We need the sheet for a servo motor's stator: 152 to a stack of 76 mm, so 1.52 million a year.

All sizes are from the motor's axis. Outside, an aluminium frame with a 162 mm bore is shrunk on. It is heated to 150 °C, which opens it by 0.5 mm, and must hold 64 N m when hot. Inside turns an eight-pole rotor, 104 across its magnets and 104.6 over their band, at up to 3,000 rpm.

The stator has twelve coils, each of 21 turns of 1.9 mm wire in three layers, wound directly on the insulated iron by a nozzle that needs 12 mm between neighbouring coils. Plastic end caps are held on each tooth by two 2.5 mm pegs, 75.5 out along the tooth's middle line and 3.5 to each side of it.

At this number the sheet is stamped in a progressive die, from coated 0.5 mm M400-50A that keeps eddy losses down.

It has twelve teeth, each 15 mm wide, one for each coil. The bore is 106 mm, 1 mm off the magnets. The outside is 162.25 mm: 0.25 mm of grip on the frame, which still drops on when hot.

The slots open by only 4 mm, so no nozzle can wind in a closed ring. The yoke is therefore sheared through behind each slot. At eleven of the twelve cuts a hinge 0.6 mm thick stays at the rim, with a 3 mm slot beside it that lets it bend. The twelfth is the seam. Opened out straight, the teeth leave about 13 mm between coils. Rolled shut, the sheared faces meet again and the ring is whole.

A groove of 1.5 mm radius at the seam takes the weld below the rim, and later shows which way the stack is turned.

CAD program (build123d, mm):

```python
"""Stator lamination."""

import math
from functools import cache
from build123d import *

FRAME_BORE = 162
SHEET = 0.5
TEETH, STATOR_BORE = 12, 106
SHRINK = 0.25
TOOTH_W, TIP_X, YOKE_X, SLOT_MOUTH, SLOT_FLAT, SLOT_R = 15, 54.8, 71.6, 4, 14.8, 0.6
HINGE_T, HINGE_L, HINGE_RELIEF, SHEAR_GAP, SEAM_GROOVE = 0.6, 3, 1, 0.02, 3
PEG_X = 75.5
PEG_PITCH = 7
PEG_HOLE = 2.5
TOOTH = 360 / TEETH


def polar(r, angle):
    return r * math.cos(math.radians(angle)), r * math.sin(math.radians(angle))


def turned(point, angle):
    return polar(math.hypot(*point), math.degrees(math.atan2(point[1], point[0])) + angle)


PEGS = [(PEG_X, side * PEG_PITCH / 2) for side in (-1, 1)]


@cache
def stator_slot():
    """One slot with its mouth, between the tooth on X and the next."""
    half = 180 / TEETH
    mouth = lambda r: turned((r, -SLOT_MOUTH / 2), half)
    side = [mouth(STATOR_BORE / 2 - 2), mouth((TIP_X - SLOT_MOUTH / 2 * math.sin(math.radians(half))) / math.cos(math.radians(half))),
            (TIP_X, TOOTH_W / 2), (YOKE_X, TOOTH_W / 2), (YOKE_X, SLOT_FLAT)]
    points = side + [turned((x, -y), 2 * half) for x, y in reversed(side)]
    with BuildSketch() as sketch:
        Polygon(*points, align=None)
        fillet(sketch.vertices(), SLOT_R)
    return sketch.sketch


STATOR_R = (FRAME_BORE + SHRINK) / 2
RELIEF_R = STATOR_R - HINGE_T - HINGE_RELIEF / 2
SEAM_ANGLE, *HINGE_ANGLES = [(k - 0.5) * TOOTH for k in range(TEETH)]


@cache
def make_stator_lamination():
    """Drawn shut, as it is stamped and as it sits in the frame."""
    with BuildPart() as part:
        with BuildSketch():
            Circle(STATOR_R)
            Circle(STATOR_BORE / 2, mode=Mode.SUBTRACT)
            with PolarLocations(0, TEETH):
                add(stator_slot(), mode=Mode.SUBTRACT)
                with Locations(*PEGS):
                    Circle(PEG_HOLE / 2, mode=Mode.SUBTRACT)
            with PolarLocations(RELIEF_R, TEETH, SEAM_ANGLE):
                Rectangle(RELIEF_R - YOKE_X, SHEAR_GAP, align=(Align.MAX, Align.CENTER), mode=Mode.SUBTRACT)
            with Locations(*[Location(polar(RELIEF_R, angle), angle + 90) for angle in HINGE_ANGLES]):
                SlotOverall(HINGE_L, HINGE_RELIEF, mode=Mode.SUBTRACT)
            with Locations(polar(STATOR_R, SEAM_ANGLE)):
                Circle(SEAM_GROOVE / 2, mode=Mode.SUBTRACT)
        extrude(amount=SHEET)
    return part.part


result = make_stator_lamination()
```
